- Takes the thrust of a closing spring and hands it to the tails of two clamp levers, in a rope grip.
- The tails are steel plates 6 mm thick, with 8 mm holes in line. Their inner faces stand 28.5 mm apart.
- Spring: 16 mm outside, 2 mm wire, pushing square to the hole axis with 84 to 162 N.
- Inside the spring runs a flat guide, 7 × 5 mm in section. It must slide through this part as the spring shortens.
- The levers turn about 27° relative to the spring, so the part has to swivel in them.
- Nothing may stand out beyond the levers' outer faces, 40.5 mm apart.
- Oily and gritty; 2 per hoist, 2,400 a year.

A part that swivels in two holes is best a turned pin with trunnions. The load is light, so plain C45 with zinc is enough.

The body is 18 mm in diameter and 28 mm long, which leaves 0.25 mm to each lever. The trunnions are 7.9 mm in diameter, and the part is 39.5 mm long over them. Each is 5.75 mm long in a 6 mm lever, so it stays within the lever even when the seat slides over against it. At 40.5 mm, flush with the levers' outer faces while the seat stands midway, each would be 6.25 mm long and that end would then stand out 0.25 mm, which is not allowed. The levers themselves keep the seat in place.

The spring needs a flat to stand on. Milled 4 mm from the axis, the flat is 2 × √(9² − 4²) = 16.1 mm wide, just enough for the 16 mm spring. At 5 mm from the axis it would be only 15 mm wide and the coil would overhang.

The guide's section measures 8.6 mm across its corners, so a drilled 9 mm cross hole lets it slide, and no slot has to be cut.

The part in CadQuery (millimetres):

```python
"""Spring seat. Swivels between the tails of a pair of clamp levers; the guide slides through it, and the spring bears on its flat."""

import cadquery as cq

LEVER_T = 6
GAP = 0.25
LOWER_JAW_HALF = 14
INNER = LOWER_JAW_HALF + GAP  # clamp levers
PLAY = 0.1
LEAD = 0.5
SEAT_D, SEAT_FLAT, SEAT_HOLE, TRUNNION_D = 18, 4, 9, 8

trunnions = (
    cq.Workplane("XY")
    .cylinder(2 * (INNER + LEVER_T - 2 * GAP), (TRUNNION_D - PLAY) / 2)  # within the levers even when the seat rests against one
    .edges("%CIRCLE")
    .chamfer(LEAD)
)
flat = cq.Workplane("XY", origin=(-SEAT_FLAT - SEAT_D, 0, 0)).box(
    SEAT_D, SEAT_D, 2 * LOWER_JAW_HALF, centered=(False, True, True)
)
hole = cq.Workplane("YZ").circle(SEAT_HOLE / 2).extrude(SEAT_D, both=True)

seat = (
    cq.Workplane("XY")
    .cylinder(2 * LOWER_JAW_HALF, SEAT_D / 2)
    .cut(flat)
    .union(trunnions)
    .cut(hole)
)

result = seat
```
